Operators load 20 tape feeders side by side and need to see where each slot's centre lies. We want a scale for this on the bridge that crosses the front of the feeder table. The slots are at 21 mm pitch and symmetrical about the cart's middle, so the outermost centres are 199.5 mm from it. The bridge is painted 3 mm steel, 570 mm wide. Facing the operator along its top is a flat upright strip 11 mm high, and the scale has to fit on that. Nothing loads it apart from its own weight, but it is wiped with alcohol and the marks must not wear away. The scale should not need holes in the bridge. Yearly need: 150.

The marks must survive wiping, so they are cut in, not printed. The scale is a flat strip of 1 mm 5052 aluminium with 20 engraved lines, one at each slot centre. The laser cuts the outline and the lines in one set-up, so the 21 mm pitch does not depend on placing the strip twice. Each line is 4 mm long, 0.15 mm wide and 0.3 mm deep, which leaves 0.7 mm of metal behind it.

The strip is 420 mm long, 20 pitches, so its ends fall on the outer boundaries of the row. At 8 mm high it sits within the 11 mm flat and stays off the bend below. It weighs about 9 g (420 x 8 x 1 mm at 2.7 g/cm³), so glue holds it and the bridge needs no holes. The aluminium stays bare, as alcohol does not attack it.

CAD program (build123d, mm):

```python
"""Slot scale."""

from build123d import *

UP = (Align.CENTER, Align.CENTER, Align.MIN)
DOWN = (Align.CENTER, Align.CENTER, Align.MAX)
PITCH, SLOTS = 21, 20
GUIDE_X = [(i - SLOTS / 2) * PITCH for i in range(SLOTS + 1)]
SLOT_X = [x + PITCH / 2 for x in GUIDE_X[:-1]]
SCALE_T, SCALE_H, TICK_W, TICK_L = 1, 8, 0.15, 4

with BuildPart() as p:
    Box(SLOTS * PITCH, SCALE_H, SCALE_T, align=UP)
    with Locations(*[(x, 0, SCALE_T) for x in SLOT_X]):
        Box(TICK_W, TICK_L, 0.3, align=DOWN, mode=Mode.SUBTRACT)

result = p.part
```
